A parallel gripper closes its two jaws with one pinion. Each jaw needs a toothed bar; 120 are wanted a year.

Datum: pitch line at x = 0, jaw carrier's top at z = 0, y along the stroke.

- Pinion: module 1, 20 teeth, 20°, from z = 1 to 9. Over the stroke it meets the bar from y = -15.2 to +25.2. Its teeth are 0.1 mm thinner than half the pitch. Backlash about 0.1 mm.
- Own carrier: under y = 25.5 to 59.5. Two M3 screws come up through it at x = 5.2, y = 39.5 and 46.5, reaching z = 7. Two 3 mm dowels stand 8 mm proud at x = 5.2, y = 33 and 53.
- The opposite jaw's carrier passes below, its top at z = 0, as far as y = 24.8.
- Linear carriages start at x = 10.5; a plate lies at z = 13.
- Worst tooth force: 275 N, when one jaw is blocked.

The bar has to be fixed at one end and pass over the other jaw with the rest. It is 9 mm high where it sits on its carrier, and relieved by 1 mm underneath for y below 29 mm. That clears the opposite carrier and leaves 8 mm of tooth width, the same as the pinion's.

C45 flat bar is milled to shape and the teeth are then cut. At 275 N a module 1 tooth 8 mm wide bends at about 70 MPa, so the steel needs no hardening for strength. It is blackened against rust.

The backlash is missed: the gaps are drawn 1.67 mm wide at the pitch line and the pinion's teeth are 1.47 mm thick, which leaves 0.2 mm. The gaps must be cut at half the pitch, 1.57 mm, for 0.1 mm; in the model that is BACKLASH = 0.

The length runs from y = -28.3 to 57 mm, so the pinion stays at least 13 mm from the free end. The back lies 9 mm behind the pitch line, 1.5 mm short of the carriages.

Two reamed 3.01 mm holes, 20 mm apart, fit the dowels, which take the tooth force. The two M3 threads between them only hold the bar down.

The model, in CadQuery:

```python
"""Rack."""

import math
import cadquery as cq

JAW_PAD = 1
MODULE = 1
BACKLASH = 0.1  # the rack's share; the pinion's teeth are thinned by as much again
GEAR_W = 8
RACK_BACK = 9
RACK_Y = (-28.3, 57)
RACK_GAPS = (-8, 18)
RACK_RELIEF = 29
RACK_HOLE_X = 5.2
RACK_SCREW_YS = (39.5, 46.5)
RACK_DOWEL = 3
RACK_DOWEL_YS = (33, 53)


def rack_blank():
    """Its pitch line is the y axis; the underside is relieved where it passes over the other jaw."""
    blank = cq.Workplane("XY", origin=(-MODULE, RACK_Y[0], 0)).box(
        MODULE + RACK_BACK, RACK_Y[1] - RACK_Y[0], GEAR_W + JAW_PAD, centered=False
    )
    relief = cq.Workplane("XY", origin=(0, RACK_RELIEF - RACK_Y[1], 0)).box(
        3 * RACK_BACK, 2 * RACK_Y[1], JAW_PAD, centered=(True, True, False)
    )
    return blank.cut(relief)


def rack_holes(ys=RACK_SCREW_YS):
    return [(RACK_HOLE_X, y) for y in ys]


flank, gap = math.tan(math.radians(20)), math.pi * MODULE / 4 + BACKLASH / 2
tooth_gap = (
    cq.Workplane("XY")
    .polyline([
        (-2 * MODULE, -gap - 2 * MODULE * flank),
        (1.25 * MODULE, -gap + 1.25 * MODULE * flank),
        (1.25 * MODULE, gap - 1.25 * MODULE * flank),
        (-2 * MODULE, gap + 2 * MODULE * flank),
    ])
    .close()
    .extrude(GEAR_W + JAW_PAD)
    .val()
)
tooth_gaps = (
    cq.Workplane("XY")
    .pushPoints([(0, k * math.pi * MODULE) for k in range(*RACK_GAPS)])
    .eachpoint(lambda loc: tooth_gap.moved(loc))
)

result = (
    rack_blank()
    .cut(tooth_gaps)
    .copyWorkplane(cq.Workplane("XY", origin=(0, 0, GEAR_W + JAW_PAD)))
    .pushPoints(rack_holes())
    .hole(3)
    .pushPoints(rack_holes(RACK_DOWEL_YS))
    .hole(RACK_DOWEL + 0.01)
)
```
